A control horn on the flat underside of a foam flap needs a counterpart on the other face, so that the pushrod can't tear it out. At the horn's centre the flap is 9.1 mm thick, thinning by 0.2 mm for each millimetre towards the rear; the horn's base is 20 mm long and 1.6 thick, with 2.4 mm holes 5.2 mm to each side of the centre. The flap's top is moulded with a recess of 11 × 18 mm over the horn, its floor 6.5 mm above the underside, and with a 4.6 mm hole through the foam in line with each of the horn's holes. A stalled servo pulls with 26 N, 10 mm below the underside, nothing may stand proud of the flap's top, and 6,000 are needed a year, three to an aircraft.

The pull tips the horn with 26 N × 10 mm = 0.26 N m. Its base pivots on an edge 10 mm away, so the two screws together hold about 26 N. Foam can't hold a screw, so the plate provides the thread and spreads the load.

It is 10 × 17 mm and 1.6 mm thick. Two bosses 6 mm long reach through the flap and stop on the horn's base. They set how far the foam is squeezed, however hard the screws are turned. The plate's top then lies 7.6 mm above the underside, still half a millimetre below the flap's surface at its rear edge.

Each boss is 4.4 mm across with a 1.75 mm pilot for a 2.2 mm tapping screw. Unfilled nylon takes such threads without cracking. The part is moulded, with 1° of draft on the bosses and the parting line under the plate.

CAD program (CadQuery, mm):

```python
"""Horn plate. z = 0 is the plate's lower face, 6 mm above the flap's underside; the bosses point down."""

import cadquery as cq

SIDES = (1, -1)  # left, right
PLASTIC_DRAFT = 1
PILOT_D = 1.75  # for 2.2 tapping screws
HORN_SCREW_Y = 5.2
HORN_T = 1.6
HORN_PLATE, HORN_BOSS = (10, 17), 4.4
HORN_GRIP = 6

holes = [(0, side * HORN_SCREW_Y) for side in SIDES]
plate = (
    cq.Workplane("XY")
    .rect(*HORN_PLATE)
    .extrude(HORN_T)
    .edges("|Z")
    .fillet(2.6)
    .faces("<Z")
    .workplane(origin=(0, 0, 0))
    .pushPoints(holes)
    .circle(HORN_BOSS / 2)
    .extrude(HORN_GRIP, taper=PLASTIC_DRAFT)
    .faces(">Z")
    .workplane(origin=(0, 0, 0))
    .pushPoints(holes)
    .hole(PILOT_D)
)

result = plate
```
